A fixed gear pin in a servo is held at both ends in the plastic case, and its load would crush the plastic if it bore on it directly. One bush at each end has to spread that load.
- The pin is hardened, 3 mm thick, and is pushed in by hand. It must come out again for repair.
- The more heavily loaded end carries 200 N at stall.
- The plastic should see no more than 15 MPa.
- The cover leaves 3.6 mm of depth for the bush.
- The bush has to stay in the case when the pin is pulled.
- The collar of a steel or bronze gear, 4.2 mm across, may rub on its open face.
- 40,000 a year, two in each servo.

Spreading 200 N at 15 MPa takes 13.3 mm² of projected area. A bush 5.5 mm across and 3 mm long gives 14.9 mm², allowing for a small chamfer at each end of the contact. That makes just under 14 MPa, and it fits the depth.

I choose free-cutting brass. It is turned from bar and reamed in the same chucking, so bore and outside are concentric, and a gear's collar can rub on it without harm. The bore is 3.01 mm: the pin slides in by hand but has hardly any play.

Outside it is a plain cylinder for a press fit in the plastic. One end has a 0.15 mm chamfer to lead it into its seat. The other stays square, which gives the gear's collar a full face. Both ends of the pin take the same bush, so there is only one part to make and stock.

CAD program (build123d, mm):

```python
"""Pin bush. The chamfered end leads into its seat."""

from build123d import *

SLIP_FIT = 0.01
CENTRE_PIN_D = 3
BUSH_D = 5.5
BUSH_L = 3
BUSH_BREAK = 0.15


def level(z):
    return Plane.XY.offset(z)


def discs(z, diameter, *places):
    with BuildSketch(level(z)) as plan:
        with Locations(*(places or [(0, 0)])):
            Circle(diameter / 2)
    return plan.sketch


with BuildPart() as bush:
    extrude(discs(0, BUSH_D), BUSH_L)
    Hole((CENTRE_PIN_D + SLIP_FIT) / 2)
    chamfer(bush.edges().filter_by(GeomType.CIRCLE).group_by(Axis.Z)[-1], BUSH_BREAK)

result = bush.part
```
